Your part closes a robot's cast base, open below and notched at the back, and carries the electronics. Datum: middle of the base's front edge, on the worktop; y to the rear.

- Casting: 560 wide, rear face at y = 608, rim at height 11.5, deck at 120. Width and rear face are taken at the deck; 1.2° of draft leaves the rim 555.5 wide, with its rear edge at y = 605.7. M6 bosses at x ±263, y 122, 302, 485, and at x -168 and 80, y 47 and 591. The robot's feet clamp your part at y 122 and 485.
- Power supply, 0.7 kg: M4 at x 175 ±25, y 340 ±75.
- Reached from below: controller board, 200 x 140, at x -110, y 300; belt motor and idler above x 28, y 559 and 79.
- At the back, x and height: 60 mm fan (222, 46); mains inlet 47.5 x 27.5 (140, 44); two D-subs (-96, 30 and 60).
- Front panel: M4 at y 18, x 0, ±200 and ±270.5.

Earthed; 20 a year.

Floor and back are one sheet with a single bend, so there is no seam between the mains inlet and the supply. I use 1.5 mm steel, laser-cut: the cut-outs cost no tooling, and the robot's weight only squeezes the sheet between feet and bosses.

It is 554 mm wide, which leaves 0.7 mm at each side of the casting's rim, and 3 mm at its deck. The floor lies at height 10 to 11.5, against the rim, and the back rises to 118.

The board gets an opening of 208 x 148 mm, so that it can leave downward on its own hatch. Motor and idler have windows of 66 x 66 mm. Clinch nuts round these openings take the hatch screws, since 1.5 mm is too thin to tap.

The fan has a slotted grille, and twelve slots of 4 mm near the front let air in, so that it crosses the floor. The finish is zinc, not paint, and two studs take the earth wires.

CAD program (CadQuery, mm):

```python
"""Tray."""

import cadquery as cq

BOTH = (-1, 1)
CLEAR = {3: 3.4, 4: 4.5, 5: 5.5, 6: 6.6, 8: 9}
SHEET = 1.5
BEND_R = 1.5
TOP_Z = 720
X_ORIGIN = (116, 339, 842)
PULLEY_X = 240
BASE_ORIGIN = (88, 20, TOP_Z)
BASE_W = 560
BASE_D = 610
FOOT_H = 10
DECK_Z = 120
CAST_FRONT, CAST_REAR = 30, 608
RIM_Z = FOOT_H + SHEET
BED_X, BED_Y = X_ORIGIN[0] - BASE_ORIGIN[0], X_ORIGIN[1] - BASE_ORIGIN[1]
END_SCREW_Y = 52
RIB_XS, RIB_YS = (-168, BED_X - END_SCREW_Y, BED_X + END_SCREW_Y), (122, 302, 485)
BOSS_INSET = 17
BOSS_X, BOSS_YS = BASE_W / 2 - BOSS_INSET, (CAST_FRONT + BOSS_INSET, CAST_REAR - BOSS_INSET)
ROBOT_FEET = [(s * BOSS_X, y) for s in BOTH for y in (RIB_YS[0], RIB_YS[2])]
TRAY_SCREWS = [(s * BOSS_X, RIB_YS[1]) for s in BOTH] + [(x, y) for x in (RIB_XS[0], RIB_XS[2]) for y in BOSS_YS]
PANEL_SCREW_XS = (-200, 0, 200)
PANEL_SCREW_Y = 18
PANEL_BLOCK_W = 16
PANEL_BLOCKS = [(s * ((BASE_W - PANEL_BLOCK_W) / 2 - SHEET), PANEL_SCREW_Y) for s in BOTH]
INLET_AT, FAN_AT = (140, 44), (222, 46)
IO_SOCKETS = [(-96, 30), (-96, 60)]  # safety circuit, dispensers
DSUB_PITCH, FAN_PITCH = 47.04, 50  # D-sub, shell size B
SUPPLY_AT, SUPPLY_HOLES = (175, 340), [(a * 25, b * 75) for a in BOTH for b in BOTH]
PCB_W = 200
PCB_D = 140
PCB_AT = (-110, 300)
BOARD_HATCH_SCREWS = [(a * (PCB_W / 2 + 11), b * 55) for a in BOTH for b in BOTH]
EARTH_STUDS = {"mains": (100, 520), "front": (-50, 85)}
WINDOW, HATCH_SCREWS = 66, [(a * 38, b * 28) for a in BOTH for b in BOTH]
TRAY_HATCHES = [(BED_X, BED_Y + s * PULLEY_X) for s in BOTH]

FLOOR = cq.Workplane("XY", origin=(0, 0, FOOT_H))
REAR = cq.Workplane("XZ", origin=(0, BASE_D, 0))


def span(size, middle=0):
    return middle - size / 2, middle + size / 2


def around(middle, points):
    return [(middle[0] + x, middle[1] + y) for x, y in points]


def holes(body, wall, points, d):
    return body.copyWorkplane(wall).pushPoints(points).circle(d / 2).cutBlind(SHEET)


def slots(body, wall, points, width, travel, turn=0):
    return body.copyWorkplane(wall).pushPoints(points).slot2D(travel + width, width, turn).cutBlind(SHEET)


def windows(body, wall, points, w, h, r):
    """Rectangular openings with corners of radius r."""
    outline = cq.Sketch().push(points).rect(w, h).reset().vertices().fillet(r)
    return body.copyWorkplane(wall).placeSketch(outline).cutBlind(SHEET)


FAN_SCREWS = [(x, z) for x in span(FAN_PITCH, FAN_AT[0]) for z in span(FAN_PITCH, FAN_AT[1])]

# bent sheet
tray = (
    cq.Workplane("YZ")
    .workplane(offset=-(BASE_W - 6) / 2)
    .polyline([
        (4, FOOT_H),
        (BASE_D, FOOT_H),
        (BASE_D, DECK_Z - 2),
        (BASE_D - SHEET, DECK_Z - 2),
        (BASE_D - SHEET, RIM_Z),
        (4, RIM_Z),
    ])
    .close()
    .extrude(BASE_W - 6)
)
tray = tray.edges(cq.selectors.NearestToPointSelector((0, BASE_D - SHEET, RIM_Z))).fillet(BEND_R)
tray = tray.edges(cq.selectors.NearestToPointSelector((0, BASE_D, FOOT_H))).fillet(BEND_R + SHEET)

# floor
tray = holes(tray, FLOOR, ROBOT_FEET + TRAY_SCREWS, 7)
tray = holes(
    tray,
    FLOOR,
    [(x, PANEL_SCREW_Y) for x in PANEL_SCREW_XS] + PANEL_BLOCKS + around(SUPPLY_AT, SUPPLY_HOLES),
    CLEAR[4],
)
tray = holes(tray, FLOOR, [EARTH_STUDS["mains"], EARTH_STUDS["front"]], 4)
tray = windows(tray, FLOOR, [PCB_AT], PCB_W + 8, PCB_D + 8, 6)
tray = holes(tray, FLOOR, around(PCB_AT, BOARD_HATCH_SCREWS), 5.4)
tray = windows(tray, FLOOR, TRAY_HATCHES, WINDOW, WINDOW, 6)
tray = holes(tray, FLOOR, [p for hatch in TRAY_HATCHES for p in around(hatch, HATCH_SCREWS)], 4.2)
tray = slots(tray, FLOOR, [(-20 + 12 * k, 150) for k in range(12)], 4, 50, 90)  # air inlet

# rear wall
tray = holes(tray, REAR, FAN_SCREWS, CLEAR[4])
for step, length in ((-21, 26), (-14, 40), (-7, 48), (0, 50), (7, 48), (14, 40), (21, 26)):  # fan grille
    tray = slots(tray, REAR, [(FAN_AT[0], FAN_AT[1] + step)], 4, length)
tray = windows(tray, REAR, [INLET_AT], 47.5, 27.5, 1)  # IEC C14 inlet with switch
tray = windows(tray, REAR, IO_SOCKETS, 40, 11.5, 2)
tray = holes(tray, REAR, [(u, z) for x, z in IO_SOCKETS for u in span(DSUB_PITCH, x)], 3.2)

result = tray
```
